Please design the corner upright for a floor-standing machine cabinet. There are four per machine, 400 a year, and I want one part for all corners.

It stands between a 12 mm foot plate and the underside of the deck, 550 mm above that plate. Horizontal frame rails, 50 mm wide and up to 140 mm tall, join its inner faces. Cover panels fix to its two outer faces with M4 screws. Measure from the outer vertical corner and the foot: the screws sit 98 mm in, at heights of 96, 245 and 370 mm. At one corner a small bracket also needs two M4 screws, 60 mm in, at 200 and 220 mm.

At another corner a 3.5 mm lamp lead comes down inside and leaves by an inner face at 470 mm. There the tall rail covers the outer 50 mm of the other inner face. On an uneven floor two diagonal uprights may carry the whole machine, 370 kg loaded.

Two uprights sharing 370 kg carry about 1,800 N each. That is little, so the panel screws set the size. They lie 98 mm in from the corner: a 100 mm tube would put them on its rounded edge, while 120 mm leaves 22 mm beyond them. I use square S235 box tube, 120 × 120 × 3 mm, sawn to 550 mm. Its section of 120² − 114² = 1,404 mm² sees 1.3 MPa.

The 3 mm wall gives an M4 thread about four turns, enough for cover panels, so no nuts are needed inside a closed tube. Both outer faces get the same five tapped holes. Some stay unused at some corners, but one drill jig and one part then serve all four.

Each inner face has a 16.5 mm hole at 470 mm height, large enough for a grommet and the lead, so the part fits any corner. The holes lie 85 mm in, which keeps them clear of the tall rail.

CAD program (CadQuery, mm):

```python
"""Post. Corner post; its +x and +y faces look outward and carry the panels.

The origin is the middle of the tube at its foot; the outer vertical corner stands at x = y = 60."""

import cadquery as cq

SHEET = 2
HALF_W = 500
SKIRT = 108
DECK = 672
IN_W = HALF_W - SHEET
UNDER_DECK = DECK - SHEET
POST = 120
TUBE_WALL = 3
PLATE = 12
POST_X = IN_W - POST
POST_Z = SKIRT + PLATE
PANEL_W = 413
PANEL_Z0 = 203
PANEL_Z1 = 503
PANEL_EDGE = 13
FRONT_PANEL_Z1 = 378
CONSOLE_WAY = (200, 590)
POST_WAY = -25
GROMMETS = {"Post grommet": (16.5, TUBE_WALL)}  # hole, wall
SPARE_SCREWS = [(438, 320), (438, 340)]


def box_tube(w, h, wall, length):
    outer = cq.Workplane("XY").rect(w, h).extrude(length).edges("|Z").fillet(2 * wall)
    inner = cq.Workplane("XY").rect(w - 2 * wall, h - 2 * wall).extrude(length).edges("|Z").fillet(wall)
    return outer.cut(inner)


def drill(body, plane, origin, spots, d, depth):
    """Positive depth cuts along the plane's normal, negative against it."""
    face = cq.Workplane(plane, origin=origin)
    return body.copyWorkplane(face).pushPoints(spots).circle(d / 2).cutBlind(depth)


edge = POST / 2 - (IN_W - PANEL_W + PANEL_EDGE)
spots = [(edge, z) for z in (PANEL_Z0 + PANEL_EDGE, FRONT_PANEL_Z1 - PANEL_EDGE, PANEL_Z1 - PANEL_EDGE)]
spots = [(u, z - POST_Z) for u, z in spots + [(x - POST_X - POST / 2, z) for x, z in SPARE_SCREWS]]
way = [(POST_WAY, CONSOLE_WAY[1] - POST_Z)]  # vent and cable way
way_d, way_wall = GROMMETS["Post grommet"]

post = box_tube(POST, POST, TUBE_WALL, UNDER_DECK - POST_Z)
post = drill(post, "XZ", (0, POST / 2, 0), spots, 4, TUBE_WALL)
post = drill(post, "YZ", (POST / 2, 0, 0), spots, 4, -TUBE_WALL)
post = drill(post, "XZ", (0, -POST / 2, 0), way, way_d, -way_wall)
post = drill(post, "YZ", (-POST / 2, 0, 0), way, way_d, way_wall)

result = post
```
